- Hollow screw that presses a soft PTFE wiper onto its shoulder in a needle-wash chamber.
- Screws into a steel boss: thread M8 x 0.75, usable 5.8 mm deep. The wiper, 7 mm across, has its top 6 mm below the boss's face.
- A polished 1.6 mm needle passes along the axis and must never meet metal; at assembly it may be threaded through from the head's side.
- The boss, 14.95 mm across, has to pass a 15 mm hole with this part in it.
- Tightened by hand tool; wet with water, methanol, acetonitrile and buffers at low pressure.
- Two in each instrument, 1,200 a year.

Unfilled PEEK stands the solvents, holds a fine thread and cannot score the needle if the two touch. A mould would not pay for 1,200 a year, so it is turned from bar and the hexagon is cut last.

The shank is 6.5 mm long against 6 mm of depth, so the nose meets the wiper while the head is still 0.5 mm off the boss: the force goes into the wiper and not into the head. The nose is 6.8 mm across, below the thread's core; its flat end, 6.2 mm across inside the broken edge, presses about three quarters of the wiper's face. A relief of the same size under the head gives the thread a clean end.

The hexagon is 12 mm across flats, 13.9 mm over corners, and so passes the 15 mm hole. Its head is 2.5 mm high. The 2 mm bore clears the needle by 0.2 mm a side, and a cone from 4 mm down to 2 mm leads the point in.

The part in build123d (millimetres):

```python
"""Frit retainer. z = 0 is the head's underside, 0.5 above the boss's face when the nose meets the wiper; the nose points to -z."""

import functools
from build123d import *

EDGE = 0.3  # broken edges and lead-ins
RETAINER_D, RETAINER_PITCH, RETAINER_LONG, RETAINER_NOSE, RETAINER_BORE = 8, 0.75, 6.5, 1.5, 2
RETAINER_AF, RETAINER_HEAD = 12, 2.5  # the hexagon's corners pass the 15 mm hole


def stepped(start, *steps, edge=EDGE):
    """Outline (diameter, z) of a turned piece from its steps (diameter, end), with the outer corners broken."""
    points = []
    for k, (d, end) in enumerate(steps):
        before, after = steps[k - 1][0] if k else 0, steps[k + 1][0] if k + 1 < len(steps) else 0
        points += [(d - 2 * edge, start), (d, start + edge)] if before < d - 2 * edge and edge else [(d, start)]
        points += [(d, end - edge), (d - 2 * edge, end)] if after < d - 2 * edge and edge else [(d, end)]
        start = end
    return points


def section(outline, bore=0):
    """Half section of a round piece about z."""
    with BuildSketch(Plane.XZ) as half:
        points = [(d / 2, z) for d, z in outline]
        ends = [(bore / 2, points[0][1]), *points, (bore / 2, points[-1][1])]
        Polygon(*[p for k, p in enumerate(ends) if k == 0 or p != ends[k - 1]], align=None)
    return half.sketch


@functools.cache
def hole(*outline):
    """The room of a hole that goes down from z = 0, from its (diameter, depth) points."""
    with BuildPart() as room:
        revolve(section([(d, -depth) for d, depth in outline]), Axis.Z)
    return room.part


def sink(room, *places):
    with Locations(*places):
        add(room, mode=Mode.SUBTRACT)


RETAINER_RELIEF = (RETAINER_D - 1.6 * RETAINER_PITCH, 1.6 * RETAINER_PITCH)
RETAINER_BLANK = RETAINER_AF + 2
RETAINER = stepped(-RETAINER_LONG, (RETAINER_RELIEF[0], RETAINER_NOSE - RETAINER_LONG), (RETAINER_D, -RETAINER_RELIEF[1]), (RETAINER_RELIEF[0], 0), (RETAINER_BLANK, RETAINER_HEAD))

with BuildPart() as retainer:
    revolve(section(RETAINER, RETAINER_BORE), Axis.Z)
    with BuildSketch(Plane.XY.offset(-RETAINER_LONG)):
        RegularPolygon(RETAINER_AF / 2, 6, major_radius=False)
    extrude(amount=RETAINER_LONG + RETAINER_HEAD, mode=Mode.INTERSECT)
    sink(hole((2 * RETAINER_BORE, 0), (RETAINER_BORE, RETAINER_BORE / 2)), (0, 0, RETAINER_HEAD))  # leads the needle in

result = retainer.part
```
